The air filter of a drone's removable spray tank must stand well above the liquid and travel with the tank when it is drawn out. It is a plastic cylinder 11 mm across and 30 mm long, to be held round its barrel at a point 27 mm outboard, 34 mm forward and 56 mm above the middle of two M3 threads, 18 mm apart across the aircraft, in the flat plate that carries the tank; its axis leans outboard 55° from vertical, and the aircraft's body passes 77 mm above that plate. Over the threads a deck lies only 28 mm above the plate, and reaches 4 mm forward of their middle; the tank is drawn out forward. The filter weighs 2 g, but a hand or its thin hose may tug it with 3 N, spray wets it, and one is needed for each of 200 aircraft a year.

A leaning ring, far off to one side of its screws, would take several bends in sheet metal. Printed in PA12 it is one piece, and the angle costs nothing.

The foot is a 3 mm slab, 28 × 10 mm, with two 3.4 mm holes. From its middle a straight stalk, 66 mm long, runs directly to the side of the ring. Its level section is a 6 mm circle, which the slant thins to 4.8 mm across the stalk. A 3 N tug at the filter's upper end, 85 mm from the stalk's root, bends it with about 19 MPa, well within what PA12 bears.

The ring is 8 mm wide with an 11.2 mm bore, so the filter slides in with room for adhesive, and its wall is 2.9 mm. Its top stays about 65 mm above the plate; the filter's own top, at 72 mm, passes 5 mm below the body as the tank slides. The stalk clears the deck's edge by 7 mm, and moves away from it as the tank is drawn out.

The part in CadQuery (millimetres):

```python
"""Breather clip. A stalk on the tank's cradle, so that breather and hose leave with the tank; z = 0 is the cradle's top."""

import cadquery as cq

M3_CLEAR = 3.4
THICK_SHEET = 3
BREATHER_D, BREATHER_L, BREATHER_AT, BREATHER_LEAN = 11, 30, (109, -66, 338), 55
BREATHER_GRIP, BREATHER_CLIP_W, BREATHER_CLIP_T, BREATHER_STALK_D, BREATHER_FOOT_X, BREATHER_SCREWS = 10, 8, 3, 6, 90, 18
PRINT_PLAY = 0.2
RAIL_Z = 285
INSERT_YS = (-32, 60)
CRADLE_TOP = RAIL_Z + THICK_SHEET
BREATHER_PLACE = cq.Location(BREATHER_AT, (0, BREATHER_LEAN, 0))
BREATHER_FOOT = cq.Location((BREATHER_FOOT_X, INSERT_YS[0], CRADLE_TOP))

on_breather = BREATHER_FOOT.inverse * BREATHER_PLACE * cq.Location((0, 0, BREATHER_GRIP))
root = cq.Vector(0, 0, BREATHER_CLIP_T)
head = cq.Vector(*(on_breather * cq.Location((0, BREATHER_D / 2, 0))).toTuple()[0])

foot = (
    cq.Workplane("XY")
    .slot2D(BREATHER_SCREWS + BREATHER_CLIP_W + 2, BREATHER_CLIP_W + 2)
    .rarray(BREATHER_SCREWS, 1, 2, 1)
    .circle(M3_CLEAR / 2)
    .extrude(BREATHER_CLIP_T)
)
stalk_end = cq.Wire.makeCircle(BREATHER_STALK_D / 2, root, cq.Vector(0, 0, 1))
stalk = cq.Solid.extrudeLinear(cq.Face.makeFromWires(stalk_end), head - root)

breather_plane = cq.Plane(on_breather)
ring = (
    cq.Workplane(breather_plane)
    .circle(BREATHER_D / 2 + BREATHER_CLIP_T)
    .extrude(BREATHER_CLIP_W / 2, both=True)
)
bore = (
    cq.Workplane(breather_plane)
    .circle((BREATHER_D + PRINT_PLAY) / 2)
    .extrude(BREATHER_L / 2, both=True)
)
clip = foot.union(cq.Workplane(obj=stalk)).union(ring).cut(bore)

result = clip
```
